Design the cross beam that carries the two driven wheels of a rail inspection trolley. Measured from its middle, each wheel's spindle seats at 665 mm with a 25 mm collar; its stud is 24 mm long, a plain 12 mm pilot for the first 4 mm and M12 beyond. A 6.35 mm shaft runs along the axis inside two 10 mm liner tubes, each to be locked 300 mm from the middle. Two 45 mm square frame members butt against one side at ±112.5 mm, and a motor mount takes two M8 screws on the other side at 586 and 624 mm.

Each wheel puts 95 N on the beam, 78 mm beyond the seat, and the rail's top lies 29 mm below the axis. It works outdoors, and three are needed a year.

The beam has to join frame, motor and wheels, and let a shaft through its middle. Slotted 45 mm aluminium profile does all of that as sold: the slots take the M8 nuts, and the 10.2 mm core passes the liners and is the tapping size for M12. So I saw it to 1,330 mm, drill, tap and anodise it.

Each end is bored 12.1 mm for 5 mm, which centres the spindle's pilot, and tapped to 28 mm, so the 24 mm stud never bottoms. The collar clamps on the sawn face. Two M4 cross holes at ±300 mm run from the floor of one slot into the core, for set screws on the liners.

Bending is 95 N × 630 mm = 60 N m. On a section modulus of about 6.4 cm³ that is 9 MPa. The sag in the middle is about 1.3 mm, out of the 6.5 mm between the underside and rail level.

The part in CadQuery (millimetres):

```python
"""Drive beam."""

import cadquery as cq

PROFILE = 45
HALF = PROFILE / 2
PROFILE_CORNER = 3
SLOT = 10
LIP = 4.5
SLOT_ROOM = 20  # width under the lips
SLOT_DEPTH = 13.5
SLOT_BEVEL = 3
CELL = 8.5  # hollow in each corner
CELL_WALL = 2
CORE = 10.2  # tapping size of M12
BACK_TO_BACK = 1360
WHEEL_GAP = 15  # from the beam's end to the wheel's back
STUD_D = 12
CORE_PILOT_D, CORE_PILOT_L, CORE_TAP_L = 12.1, 5, 28
SHAFT_SCREW = 4
LINER_SCREW_Y = 300
BEAM_L = BACK_TO_BACK - 2 * WHEEL_GAP


def profile(length):
    floor, under = HALF - SLOT_DEPTH, HALF - LIP
    side = [(HALF, SLOT / 2), (under, SLOT / 2), (under, SLOT_ROOM / 2), (floor + SLOT_BEVEL, SLOT_ROOM / 2), (floor, SLOT_ROOM / 2 - SLOT_BEVEL)]
    slot = (
        cq.Workplane("XY")
        .polyline(side + [(x, -y) for x, y in side[::-1]])
        .close()
        .extrude(length / 2, both=True)
    )
    pitch = PROFILE - 2 * CELL_WALL - CELL
    cells = (
        cq.Workplane("XY")
        .rarray(pitch, pitch, 2, 2)
        .rect(CELL, CELL)
        .extrude(length / 2, both=True)
        .edges("|Z")
        .fillet(1)
    )
    core = cq.Workplane("XY").circle(CORE / 2).extrude(length / 2, both=True)

    bar = cq.Workplane("XY").box(PROFILE, PROFILE, length).edges("|Z").fillet(PROFILE_CORNER)
    for i in range(4):
        bar = bar.cut(slot.rotate((0, 0, 0), (0, 0, 1), 90 * i))
    return bar.cut(cells).cut(core)


def axle_beam():
    beam = profile(BEAM_L)
    for plane, z in (("XY", BEAM_L / 2), ("YX", -BEAM_L / 2)):
        beam = beam.copyWorkplane(cq.Workplane(plane, origin=(0, 0, z))).cboreHole(
            STUD_D, CORE_PILOT_D, CORE_PILOT_L, CORE_TAP_L
        )  # M12 for the spindle
    return beam


# for the set screws that fix the liners
screw_holes = (
    cq.Workplane("YZ")
    .pushPoints([(0, s * LINER_SCREW_Y) for s in (-1, 1)])
    .circle(SHAFT_SCREW / 2)
    .extrude(HALF)
)

result = axle_beam().cut(screw_holes)
```
